- Streamlined cap over a model aircraft's rear-mounted propeller hub; hides the nut.
- Datum: the hub plate's rear face, z = 0, rearward positive; shaft axis.
- Plate: 30 mm across, with a centring ring of 13.55 mm radius, 1.8 mm high.
- A hub bar, 10.8 mm wide and 7.9 mm high, crosses the plate and sticks out on both sides to carry the blades.
- An M5 nut reaches z = 13.6. The stud's end lies at z = 14.9, tapped M2, 5 mm deep; the screw is M2 x 6 with a 3.8 mm head.
- Turns at up to 15,500 rpm; must run true.
- Sun and rain; taken off to reach the nut.
- 5,000 a year.

The cap has to be light, round and weatherproof, which suits a thin ASA moulding. Its wall is 1.3 mm at the rim and thins to about 1.16 mm toward the tip. At 15,500 rpm the rim moves at 24.4 m/s, so hoop stress in a full ring would be 1,070 × 24.4² = 0.64 MPa. But the notches cut the rim into two flaps, 8.2 mm long, that bend outward. Reckoned as flat strips held only at their root, which is harsher than the curved wall, they see 3 × 0.64 × 8.2² / (15 × 1.3) = 6.6 MPa, still little for ASA, which yields at some 40 MPa.

The outside is an ogive, 30 mm across to match the plate and 29 mm long. The rim fits over the centring ring with 0.15 mm all round. It stops 0.3 mm short of the plate, so the screw pulls the inner boss firmly onto the stud and not the rim onto the plate.

That boss is about 7 mm across, with a 1.8 mm floor under the screw's head. The M2 x 6 screw then enters the stud by 4.2 mm. A deep hole from the tip sinks the head out of the airflow.

Two notches, nearly 12 mm wide at the rim, let the hub's bar through.

CAD program (FreeCAD, mm):

```python
"""Spinner. z = 0 is its rim, 0.3 mm behind the hub plate's rear face; rearward is positive.

HUB_AT and COLLET_AT count rearward from a plane 6.8 mm ahead of the plate's rear face. The collet is the piece that ends in the stud.
"""

import FreeCAD as App
import Part
from FreeCAD import Vector
from math import radians, tan

COLLET_AT = -0.5
COLLET_L = 22.2
HUB_AT = 5.2
HUB_D = 30
HUB_PLATE = 1.6
HUB_H = 9.5
HUB_W = 10.8
SPINNER_L, SPINNER_WALL, SPINNER_BOSS, SPINNER_FLOOR = 29, 1.3, 7, 1.8
SPINNER_AT = HUB_AT + HUB_PLATE + 0.3  # its rim stays clear of the plate, so that its boss seats


def upward(u0, u1, v0, v1, start, end, draft):
    """A drafted prism along z, from its plan (x, y)."""
    by = (end - start) * tan(radians(draft))
    return Part.makeLoft([rectangle(u0, u1, v0, v1, start), rectangle(u0 + by, u1 - by, v0 + by, v1 - by, end)], True, True)


def rectangle(u0, u1, v0, v1, z):
    return Part.makePolygon([Vector(u0, v0, z), Vector(u1, v0, z), Vector(u1, v1, z), Vector(u0, v1, z), Vector(u0, v0, z)])


def pin(at, way, d, length, draft):
    """A drafted round pin or hole."""
    return Part.makeCone(d / 2, d / 2 - length * tan(radians(draft)), length, at, way)


Z = Vector(0, 0, 1)


def ogive(wall):
    r, high = HUB_D / 2 - wall, SPINNER_L - wall
    rim = Part.BezierCurve()
    rim.setPoles([Vector(r, 0, 0), Vector(r - 0.5, 0, 0.45 * high), Vector(0.5 * r, 0, high), Vector(0, 0, high)])
    axis = Part.makeLine(Vector(0, 0, high), Vector(0, 0, 0))
    base = Part.makeLine(Vector(0, 0, 0), Vector(r, 0, 0))
    return Part.Face(Part.Wire([rim.toShape(), axis, base]))


SPINNER_SEAT = COLLET_AT + COLLET_L - SPINNER_AT  # its boss stands on the stud's end


def spinner_cores():
    room = ogive(SPINNER_WALL).revolve(Vector(0, 0, 0), Z, 360)
    room = room.cut(Part.makeCone(SPINNER_BOSS / 2 - 0.2, SPINNER_BOSS / 2 + 0.2, SPINNER_L - SPINNER_SEAT, Vector(0, 0, SPINNER_SEAT)))
    rings = [e for e in room.Edges if len(e.Vertexes) == 1]
    room = room.makeFillet(0.4, [max(rings, key=lambda e: e.CenterOfMass.z)])
    notches = upward(-HUB_D, HUB_D, -HUB_W / 2 - 0.5, HUB_W / 2 + 0.5, -1, HUB_H - HUB_PLATE + 0.3, draft=3)
    return [room, notches, Part.makeCylinder(1.2, SPINNER_FLOOR + 1, Vector(0, 0, SPINNER_SEAT - 1))]


def spinner_outside():
    outside = ogive(0).revolve(Vector(0, 0, 0), Z, 360)
    return outside.cut(pin(Vector(0, 0, SPINNER_L + 1), -Z, 4.8, SPINNER_L + 1 - SPINNER_SEAT - SPINNER_FLOOR, draft=0.7))


spinner = spinner_outside()
for core in spinner_cores():
    spinner = spinner.cut(core)

result = spinner
Part.show(result)
```
